Needed, 100,000 times a year: the inner half of a toy robot's left shin and foot, which must carry the knee's pivot and keep the motor in place. From the floor under the knee, x rearward, y up and z outward from the seam, the thigh's two bearings turn about (0, 90.2) at z = 3 to 7.8 (8.46 mm bore) and -3 to -7.8 (8.68 mm), and the outer half's 5.6 mm screw bosses end at (0, 90.2, 9), (-19, 73.5, 9), (-48.3, 28.7, -1) and (25, 27, 8). The motor's end cap faces inward at (0, 49.3, -19), with a 6.1 mm bearing boss 1.5 mm high and a solder tab at (-6.3, 47.2) that ends at z = -22; two 1 mm wires pass (-3, 70, -5) and must not tug at the tabs, and a 4 mm pin at (14, 84.2), on which the leg's link turns, reaches z = -14. The sole's boss ends under this half at (-20, 14.5, -21.5), with a 2.6 mm screw coming up through it, and a 22 mm ankle cap with a 7.9 mm peg sits on the outside at (8, 38.5, -25.6). The sole may be pulled sideways with 10 N.

The pull decides the knee: 10 N × 90 mm is 900 N mm on the pivot. I mould the pivot as a post in one with this ABS shell, 8.2 mm at its tip and thicker toward its root, with the screw's head inside it. As a tube it has about 49 mm³ of section modulus, so it sees 18 MPa at most. The screw into the outer half supports its tip.

The post's taper lets it leave the mould, and it leaves at least 0.06 mm a side in each of the thigh's bores. The other three screws have wells that nest over the opposite bosses by 1 mm and so line up the halves.

A tube, 9.4 mm outside and 6.8 mm inside, stops the motor's end cap with 0.2 mm of play and stays clear of its bearing. A small relief in the 1.6 mm wall keeps 0.5 mm from the solder tab. Higher up, a fork grips the two wires. Side by side they would fill only 2 mm of a 2.15 mm slot, and a pull would reach the tabs. So the slot is 0.8 mm wide, 0.2 mm less than one wire, and they are pressed in one behind the other; its depth of 4 mm takes both. The fitter does this with this half held beside the open leg, leaves a loop toward the tabs and draws the other slack back through the thigh.

The model, in CadQuery:

```python
"""Shin inner left."""

import math
import cadquery as cq

RIB = 1.4
DRAFT = 1
PIN_DRAFT = 0.6
SHUT_OFF = 3  # of windows, where cavity and core meet
HEM_RISE = 1.3  # at the seam: the hems of torso and feet lean, so that the mould shuts off on them
SKIN_DRAFT = 2.5  # of sculpted shells, at the seam
PLAY = 0.15  # a side, in moulded bearings
FIT = 0.05  # a side, between pieces that are set in each other
LEAD_IN = 0.4
LINE = 0.5  # width of a panel line
LINE_DEEP = 0.2
SECTIONS = 18  # of a sculpted shell
REACH = 45  # past the top of any half shell
SCREW = (2.6, 8, 4.9, 2.2, 2.05, 5.6)
WELL_FLOOR = 1.6
NEST = 1  # how far a boss enters the well opposite
WIRE = 1
WIRE_SQUEEZE = 0.2  # in the fork, whose slot is this much narrower than one wire
STRIDE = 14  # each thigh, from plumb to its stop
HIP = (37.4, -2, 145)
THIGH_L = 56.5
KNEE_Y = HIP[2] - THIGH_L * math.cos(math.radians(STRIDE))
LINK_PIN = (14, -6)  # from the hip and from the knee
LINK_PIN_D = 4
KNEE_PIN_L = 28
LINK_PIN_BOSS = 7.4
KNEE_POST_D = 8.2
WIRE_FORK = (-3, 70, -5)  # grips the motor's wires in the shin, one behind the other
KNEE_R, KNEE_TONGUE, KNEE_HALF = 12.5, 7.8, 19
SHIN = ((40, -20, 22, 21.5, 21.5, 0.3), (47, -23.5, 25, 24.8, 24.8, 0.3), (57, -26.6, 27.5, 27.5, 27.5, 0.3), (67, -27.8, 27, 28, 28, 0.3), (76, -27.8, 24.5, 26, 26, 0.3),
        (83, -27.2, 21.5, 23.5, 23.5, (0.35, 0.5)), (91, -26.5, 20, 22.5, 22.5, (0.35, 0.6)))
SHIN_TOP, SHIN_WALL = 88.4, 1.6
FOOT = ((4, -59, 34.5, 28.3, 28.3, (0.85, 0.75)), (17, -59.5, 35, 28.3, 28.3, (0.85, 0.75)), (25, -58.5, 34.5, 27.8, 27.8, (0.8, 0.7)), (32, -54, 32.5, 26.5, 26.5, (0.75, 0.55)),
        (37, -45.5, 30.5, 25.5, 25.5, (0.7, 0.5)), (42, -33, 28, 24.5, 24.5, (0.65, 0.45)), (47, -23, 25, 23.3, 23.3, (0.45, 0.4)), (52, -19, 22, 21, 21, 0.3))
FOOT_HEM = [(-66, 17), (-39, 17), (-36, 14.5), (11, 7), (42, 7)]
STRAP = [(3, 21, 1.5), (-16, 34, 40), (-28, 44), (-29, 48), (-43, 43), (-39.5, 33, 20), (-35, 25, 2)]
STRAP_OVAL = (-33.8, 39)
SKIRT = [(-32, 12, 0), (-30, 19, 2), (8, 13.5, 2), (12.5, 5, 0)]
TOE_PLATE = (-53.5, -45, 15.5)
TOE_LINE = [(-40.5, 15), (-39.5, 27, 15), (-46, 41)]
SHIN_MARK = [(-18, 63), (-9, 62), (-11, 71), (-15, 71.5)]
ANKLE = (8, 38.5, 25.6)
ANKLE_R, ANKLE_POINT = 11, 165
ANKLE_KEY = (0.7, 5.2)  # sets the cap's point: half width, reach
SHIN_SCREWS = [(0, KNEE_Y, 9), (-19, 73.5, 9), (-48.3, 28.7, -1), (25, 27, 8)]
SOLE_SCREW = (-20, 14.5, 21.5)
TYRE_R = 11.5
DRIVE_AT = (13, TYRE_R)
DRIVE_TILT = 19
MODULE = 0.5
PINION, BIG, SMALL, AXLE_GEAR = 8, 30, 12, 26  # teeth
GEAR_Y = [MODULE * (AXLE_GEAR + SMALL + k * (BIG + SMALL)) / 2 for k in range(3)]
MOTOR_Y = GEAR_Y[-1] + MODULE * (BIG + PINION) / 2
END_PLAY = 0.2
MOTOR_Z = 6
MOTOR_BODY = 25
MOTOR_TABS = 3
MOTOR_TERMINAL = 6.6
MOTOR_STOP = (9.4, 6.8)  # a tube that bears on the end cap, round the rear bearing and the shaft's end
TAB_RELIEF = (0.8, 1.6, 0.5)  # in the shin's wall, for the motor's front solder tab: half width, half length, gap past its end


def tan(degrees):
    return math.tan(math.radians(degrees))


def place(x, y, turn=0):
    return cq.Location((x, y, 0), (0, 0, 1), turn)


def path(points, radius=0, grow=0.0, closed=True):
    """Edges through corners (x, y) or (x, y, radius), set off to the outside (or the right) by grow."""
    spots = [cq.Vector(p[0], p[1], 0) for p in points]
    sense = math.copysign(1, sum(a.cross(b).z for a, b in zip(spots, spots[1:] + spots[:1]))) if closed else 1
    corners = []
    for k, spot in enumerate(spots):
        come, go = (spot - spots[k - 1]).normalized(), (spots[(k + 1) % len(spots)] - spot).normalized()
        if not closed:
            come, go = (go if k == 0 else come), (come if k == len(spots) - 1 else go)
        out = cq.Vector(come.y + go.y, -come.x - go.x, 0) * (sense / (1 + come.dot(go)))
        turn, r = math.atan2(come.cross(go).z, come.dot(go)), points[k][2] if len(points[k]) > 2 else radius
        r = max(r + grow * sense * math.copysign(1, turn), 0) if r and abs(turn) > 0.01 else 0
        at, run = spot + out * grow, r * math.tan(abs(turn) / 2)
        middle = at + (go - come).normalized() * (r * (1 / math.cos(turn / 2) - 1)) if r else None
        corners.append((at - come * run, middle, at + go * run))
    edges = []
    for k, (start, middle, end) in enumerate(corners):
        if middle is not None:
            edges.append(cq.Edge.makeThreePointArc(start, middle, end))
        if (closed or k < len(corners) - 1) and (corners[(k + 1) % len(corners)][0] - end).Length > 1e-5:
            edges.append(cq.Edge.makeLine(end, corners[(k + 1) % len(corners)][0]))
    return edges


def loop(points, radius=0, grow=0.0):
    return cq.Wire.assembleEdges(path(points, radius, grow))


def outline(points, radius=0, grow=0.0):
    clockwise = sum(a[0] * b[1] - a[1] * b[0] for a, b in zip(points, [*points[1:], points[0]])) < 0
    face = cq.Face.makeFromWires(loop(points[::-1] if clockwise else points, radius, grow))
    return face if face.normalAt().z > 0 else cq.Face.makeFromWires(loop(points if clockwise else points[::-1], radius, grow))


def stroke(points, radius=0, width=LINE):
    """A narrow band along an open line."""
    left, right = (path(points, radius, way * width / 2, closed=False) for way in (-1, 1))
    first = cq.Edge.makeLine(right[0].startPoint(), left[0].startPoint())
    last = cq.Edge.makeLine(left[-1].endPoint(), right[-1].endPoint())
    return cq.Face.makeFromWires(cq.Wire.assembleEdges([*left, last, *right[::-1], first]))


def border(points, radius=0, width=LINE):
    """A narrow band along a closed line."""
    return cq.Face.makeFromWires(loop(points, radius, width / 2), [loop(points, radius, -width / 2)])


def oblong(x0, x1, y0, y1):
    return [(x0, y0), (x1, y0), (x1, y1), (x0, y1)]


def prism(face, z0, z1, draft=0.0):
    """The face as it stands at z0, drawn out to z1; draft narrows it on the way."""
    solid = cq.Solid.extrudeLinear(face, cq.Vector(0, 0, abs(z1 - z0)), draft)
    return (solid if z1 > z0 else solid.mirror("XY")).moved(cq.Location((0, 0, z0)))


def cone(x, y, d, z0, z1, draft=PIN_DRAFT):
    """A round of diameter d at z0 that runs to z1; draft narrows it on the way."""
    at, length = cq.Plane((x, y, z0), (0.6, 0.8, 0), (0, 0, z1 - z0)), abs(z1 - z0)
    return cq.Solid.makeCone(d / 2, d / 2 - length * tan(draft), length).moved(cq.Location(at))


def turned(profile, at, side, inset=0.0):
    """A round body from rising corners (along the axis, radius, corner radius)."""
    points = [(profile[0][0], -inset), *profile, (profile[-1][0], -inset)]
    plane = cq.Plane(at, (0, 0, side), (0.6, 0.8, 0))
    solid = cq.Solid.revolve(outline(points, grow=-inset), 360, (0, 0, 0), (1, 0, 0))
    return solid.moved(cq.Location(plane) * cq.Location((0, 0, 0), (1, 0, 0), 80))


def far_side(side):
    """All that lies beyond the seam."""
    return cq.Solid.makeBox(900, 900, 200, cq.Vector(-450, -450, -200 * (side > 0)))


def eased(rows, count):
    """Rows at even steps, on curves that pass through the given ones and never overshoot them."""
    steps = [math.hypot(b[0] - a[0], max(abs(v - u) for u, v in zip(a[1:4], b[1:4]))) for a, b in zip(rows, rows[1:])]
    rates = [[(v - u) / h for u, v in zip(a, b)] for a, b, h in zip(rows, rows[1:], steps)]
    slopes = [rates[0], *([2 * p * q / (p + q) if p * q > 0 else 0 for p, q in zip(a, b)] for a, b in zip(rates, rates[1:])), rates[-1]]
    out = []
    for i in range(count):
        s, k = i * sum(steps) / (count - 1), 0
        while k < len(steps) - 1 and s > steps[k]:
            s, k = s - steps[k], k + 1
        t, h = s / steps[k], steps[k]
        out.append([(1 + 2 * t) * (1 - t) ** 2 * a + t * (1 - t) ** 2 * h * p + t * t * (3 - 2 * t) * b + t * t * (t - 1) * h * q for a, b, p, q in zip(rows[k], rows[k + 1], slopes[k], slopes[k + 1])])
    return out


def set_in(rows, inset):
    """The rows of the surface that lies inset under the given one."""
    lines = []
    for column, way in ((1, -1), (2, 1), (3, 1)):
        ahead = [cq.Vector(b[0] - a[0], b[column] - a[column], 0).normalized() for a, b in zip(rows[:1] + rows, rows[1:] + rows[-1:])]
        lines.append([(row[0] + inset * way * d.y, row[column] - inset * way * d.x) for row, d in zip(rows, ahead)])

    def look_up(line, at):
        low, high = 0, len(line)
        while low < high:
            middle = (low + high) // 2
            if at < line[middle][0]:
                high = middle
            else:
                low = middle + 1
        k = min(max(low, 1), len(line) - 1)
        (t0, v0), (t1, v1) = line[k - 1:k + 1]
        return v0 + (v1 - v0) * min(max((at - t0) / (t1 - t0), 0), 1)

    return [(at, look_up(lines[0], at), look_up(lines[1], at), high, *row[4:]) for (at, high), row in zip(lines[2], rows)]


def arch(fullness, past):
    """Poles of a half section of unit size, each end from an ellipse (0) to nearly square (1), run on past the seam."""
    left, right = ([r + (s - r) * full for r, s in zip((1, 1 + 0.45j, 0.77 + 0.9j, 0.29 + 1.2j), (1, 1 + 1.015j, 1 + 1.015j, 1 + 1.015j))] for full in fullness)
    poles = right + [-p.conjugate() for p in reversed(left)]
    for t in (1 + past, (1 + 2 * past) / (1 + past)):
        longer = []
        while poles:
            longer.append(poles[0])
            poles = [p + (q - p) * t for p, q in zip(poles, poles[1:])]
        poles = longer[::-1]
    return poles


def skin(rows, side, inset=0.0):
    """The half on that side of a smooth body through rows (Y, X from, X to, height above the seam, below it, fullness above, below)."""
    rows = [(*r[:3], r[3 + (side < 0)], r[-1 if side < 0 else 5]) for r in rows]
    fine = eased([(*r[:4], *(r[4] if isinstance(r[4], tuple) else (r[4], r[4]))) for r in rows], 4 * SECTIONS + 1)
    wires = []
    for y, a, b, high, *full in (set_in(fine, inset) if inset else fine)[::4]:
        half, lean = (b - a) / 2, high * tan(SKIN_DRAFT)
        poles = [cq.Vector((a + b) / 2 + p.real * (half - lean * p.imag), y, side * high * p.imag) for p in arch(full, 0.02 + 0.004 * inset)]
        back = [poles[-1], cq.Vector((a + b) / 2, y, -side * (half + 2 * inset + 4)), poles[0]]
        wires.append(cq.Wire.assembleEdges([cq.Edge.makeBezier(poles), cq.Edge.makeBezier(back)]))
    return cq.Solid.makeLoft(wires)


def half_shell(body, room, side, inside):
    """The half of a body on that side, less its room; ribs and bosses stay standing in the room, and may reach past the seam."""
    shell = body.cut(far_side(side)).cut(room.cut(*inside))
    proud = [piece.cut(far_side(-side)) for piece in inside if min(side * corner.Z for corner in piece.Vertices()) < -0.01]
    return shell.fuse(*proud) if proud else shell


def raised(body, faces, side):
    """Panels with these outlines that reach up to a larger body."""
    return [piece for face in faces for piece in prism(face, -0.3 * side, side * REACH, DRAFT / 1.5).intersect(body).Solids()]


def engraved(body, faces, side):
    """Cutters for panel lines that reach down to a smaller body."""
    return [piece for face in faces for piece in prism(face, -0.3 * side, side * REACH).cut(body).Solids()]


def rib(points, end, side, draft=PIN_DRAFT):
    """A rib with this outline at its free end, which grows toward the shell on that side."""
    return prism(outline(points, grow=abs(side * REACH - end) * tan(draft)), side * REACH, end, draft)


def wells(joints, side):
    return [cone(x, y, SCREW[5] + 2.6, level - side * NEST, side * REACH, -PIN_DRAFT) for x, y, level in joints]


def well_bores(joints, side):
    """What is taken out of the wells: the nest for the boss, the screw's hole, and the room for its head."""
    nest, hole, head = SCREW[5] / 2 + 0.1, SCREW[0] / 2 + 0.15, SCREW[2] / 2 + 0.25
    profile = [(-NEST - 0.5, nest + 0.25), (0, nest), (0, hole), (WELL_FLOOR, hole), (WELL_FLOOR, head), (2 * REACH, head + 2 * REACH * tan(PIN_DRAFT))]
    return [turned(profile, joint, side) for joint in joints]


def upright(face, y0, y1):
    """A prism along Y with an outline in (X, -Z)."""
    return prism(face, y0, y1).moved(cq.Location(cq.Plane((0, 0, 0), (1, 0, 0), (0, 1, 0))))


DRIVE = place(*DRIVE_AT, DRIVE_TILT)
KNEE_POST = (LINK_PIN[0], KNEE_Y + LINK_PIN[1])


def shin_body(side, inset=0.0):
    """Shin and foot in one, with the knee's cheek and the pad for the ankle cap."""
    below = prism(outline(oblong(-40, 40, 30, SHIN_TOP + 0.15 - inset)), -3 * side, side * 35, PIN_DRAFT)
    shin, foot = skin(SHIN, side, inset), skin(FOOT, side, inset)
    cheek = [(2, KNEE_R + 0.2), (KNEE_HALF, KNEE_R - 0.1, 4)]
    if not inset:
        cheek += [(KNEE_HALF, 7), (KNEE_HALF + 0.7, 6.6)]
        shin = shin.fuse(*raised(skin(SHIN, side, -0.6), [outline(oblong(-35, 35, SHIN_TOP - 3.2, SHIN_TOP + 1.5))], side),
                         *raised(skin(SHIN, side, -0.9), [outline(oblong(16, 22, 53, 62), 1.5)], side))
        foot = foot.fuse(*raised(skin(FOOT, side, -1), [outline(STRAP), outline(SKIRT)], side), *toe_plates(side))
    pad = cone(*ANKLE[:2], 2 * (ANKLE_R - 0.3 - inset), side * (ANKLE[2] + 0.1 - inset), 15 * side, -3)
    return shin.intersect(below).fuse(foot).fuse(turned(cheek, (0, KNEE_Y, 0), side, inset), pad)


def shin_openings(side):
    """The foot's hem, and the slot for the thigh's tongue and the link."""
    hem = prism(outline([*FOOT_HEM, (42, 0), (-66, 0)], grow=HEM_RISE), -side, side * 31, SHUT_OFF)
    return [hem, prism(outline(oblong(-KNEE_R - 0.9, LINK_PIN[0] + 4.4, KNEE_Y - 6, KNEE_Y + 15)), -side, side * (KNEE_TONGUE + 2 * PLAY), SHUT_OFF)]


def sole_pilot(side):
    x, y, z = SOLE_SCREW
    wide, tight = SCREW[4] / 2 + 0.05, SCREW[4] / 2 - 0.03
    profile = [(0, y - 1), (wide, y - 1), (wide, y), (tight, y + 8), (0, y + 8)]
    return cq.Workplane("XY", origin=(x, 0, side * z)).polyline(profile).close().revolve(360, (0, 0, 0), (0, 1, 0)).val()


def toe_plates(side):
    """A plate on the toe cap, with a raised panel."""
    def pad(x0, x1, far, high):
        plan = outline([(x0 - 0.2, side), (x0, -side * far, 0.5), (x1, -side * far, 0.5), (x1 + 0.2, side)])
        return upright(plan, 26, 45).intersect(skin(FOOT, side, -high))

    x0, x1, far = TOE_PLATE
    return [pad(x0, x1, far, 0.4), pad(x0 + 1.6, x1 - 1.6, far - 3, 0.8)]


def ankle_seat(side):
    """For the cap's rim, peg and key."""
    (x, y, z), (half, reach) = ANKLE, ANKLE_KEY
    keyway = prism(outline(oblong(0, reach + 0.1, -half - 0.1, half + 0.1)), 22 * side, (z + 1) * side).moved(place(x, y, ANKLE_POINT))
    return [turned([(22, 4), (z, 4), (z, ANKLE_R + PLAY), (30, ANKLE_R + 0.3)], (x, y, 0), side), keyway]


def shin(side, inside):
    x, y, z = SOLE_SCREW
    beam = rib(oblong(x - SCREW[5] / 2, x + SCREW[5] / 2, y + 0.03, y + 7.5), side * (z - SCREW[5] / 2), side)
    shell = half_shell(shin_body(side), shin_body(side, SHIN_WALL), side, [*inside, beam]).cut(*shin_openings(side), sole_pilot(side), *ankle_seat(side))
    oval = border(oblong(-3.8, 3.8, -1.3, 1.3), 1.25).moved(place(*STRAP_OVAL, 30))
    lines = [*engraved(skin(SHIN, side, LINE_DEEP), [border(SHIN_MARK, 1.5), stroke([(3, 81), (-8, 83, 20), (-19, 83.8)])], side),
             *engraved(skin(FOOT, side, LINE_DEEP), [stroke(TOE_LINE)], side),
             *engraved(skin(FOOT, side, LINE_DEEP - 1), [oval], side)]
    return shell.cut(*lines)


def drive_spot(x, y):
    return (DRIVE * place(x, y)).toTuple()[0][:2]


def knee_socket(side, bore):
    """For the link's pin, which ends 0.2 mm short of the shoulder in this half."""
    mouth, end = KNEE_TONGUE + 0.6, KNEE_PIN_L / 2 + 0.2 * (side < 0)
    hole = [(mouth - 0.1, bore / 2 + LEAD_IN), (mouth + LEAD_IN, bore / 2), (end, bore / 2), (end, 1.4), (REACH + 1, 1.1)]
    return cone(*KNEE_POST, LINK_PIN_BOSS, side * mouth, side * REACH, -PIN_DRAFT).cut(turned(hole, (*KNEE_POST, 0), side))


def make_shin_inner_left():
    x, y, z = WIRE_FORK
    grip = (WIRE - WIRE_SQUEEZE) / 2
    fork = rib(oblong(x - 3.5, x + 3.5, y - RIB / 2, y + RIB / 2), z + 2.5, -1).cut(prism(outline(oblong(x - grip, x + grip, y - 3, y + 3)), z - 1.5, z + 3))
    cap = MOTOR_Z - MOTOR_BODY - END_PLAY
    backstop = cone(*drive_spot(0, MOTOR_Y), MOTOR_STOP[0], cap, -REACH, -DRAFT).cut(cone(*drive_spot(0, MOTOR_Y), MOTOR_STOP[1], cap + 0.1, -REACH - 1))
    wide, long, gap = TAB_RELIEF
    relief = prism(outline(oblong(-wide, wide, -long, long), 0.7), cap, MOTOR_Z - MOTOR_BODY - MOTOR_TABS - gap, DRAFT).moved(DRIVE * place(-MOTOR_TERMINAL, MOTOR_Y))
    toe_web = rib(oblong(3, 8, -1.6, 1.6), 0, -1).moved(place(*SHIN_SCREWS[2][:2], 120))  # ties the well to the toe cap
    inner = shin(-1, [*wells(SHIN_SCREWS[1:], -1), toe_web, knee_socket(-1, LINK_PIN_D + 2 * FIT), backstop, fork])
    x, y, level = SHIN_SCREWS[0]
    inner = inner.fuse(cone(x, y, KNEE_POST_D, level + NEST, 1 - KNEE_HALF, -PIN_DRAFT)).clean()  # the knee's pivot
    inner = inner.cut(*well_bores(SHIN_SCREWS, -1), relief).clean()
    return cq.Workplane(obj=inner)


result = make_shin_inner_left()
```
